Turning a regulator's knob drives a screw down on its setting spring. The button passes the push from the turning screw to the spring, which should not turn.

- Datum is the spring's upper end at zero setting. The spring is 31.8 mm outside and 20.2 mm inside.
- A shim ring, 20 x 28 x 1 mm, lies on the spring and must stay centred.
- The screw is stainless and ends in a ball of 3.175 mm radius. Its lowest point is 2.8 mm above datum.
- Push: up to 1,224 N, over 7.5 mm of travel. Friction at the ball may take no more than 0.4 N m of the hand's torque.
- Backed off fully, the ball rises a further 1.25 mm and leaves the spring free. It must find its place again by itself.
- The parts move in a 33 mm bore, which ends 4.85 mm above datum.
- Grease and copper alloys are allowed here.
- Quantity: 3,000 a year, at -20 to +65 °C.

The stainless ball turns under load in this part, so the button is brass, which doesn't gall against it. It is turned, with the socket milled.

The ball sits in a socket of its own radius, 0.7 mm deep and 4 mm wide at the mouth. The load is 1,224 N on 12.4 mm², or 99 MPa. Because the contact stays within 2 mm of the axis, friction of 0.15 takes about 0.15 x 1,224 x 2 = 0.37 N m.

With the screw backed off, the ball can lift clear of the socket. The 32.6 mm disc then keeps the button within 0.2 mm of the axis in its 33 mm bore, so the ball drops back in on the way down. The disc is 2.5 mm thick and stops 1.35 mm short of the bore's end.

A 19.8 mm spigot centres both the shim and the spring. At 5.5 mm long it still reaches 4.5 mm into the coil below a 1 mm shim.

CAD program (build123d, mm):

```python
"""Spring button. z = 0 is the disc's underside, on the shim: 1 mm above the datum at the spring's upper end."""

from build123d import *

EDGE = 0.4
BUTTON_D, BUTTON_H, SPIGOT_D, SPIGOT_H, DIMPLE_H = 32.6, 2.5, 19.8, 5.5, 0.7
TIP_R = 3.175
UP = (Align.CENTER, Align.CENTER, Align.MIN)


def rod(d, z0, z1, mode=Mode.ADD):
    """A round step on the axis."""
    with Locations((0, 0, z0)):
        Cylinder(d / 2, z1 - z0, align=UP, mode=mode)


def rims(builder, *places):
    """The round edges at each (diameter, z)."""
    rounds = builder.edges().filter_by(GeomType.CIRCLE)
    return [e for e in rounds for d, z in places if abs(2 * e.radius - d) < 1e-3 and abs(e.arc_center.Z - z) < 1e-3]


with BuildPart() as button:
    rod(SPIGOT_D, -SPIGOT_H, 0)
    rod(BUTTON_D, 0, BUTTON_H)
    chamfer(rims(button, (SPIGOT_D, -SPIGOT_H), (BUTTON_D, 0), (BUTTON_D, BUTTON_H)), EDGE)
    with Locations((0, 0, BUTTON_H - DIMPLE_H)):
        Sphere(TIP_R, align=UP, mode=Mode.SUBTRACT)

result = button.part
```
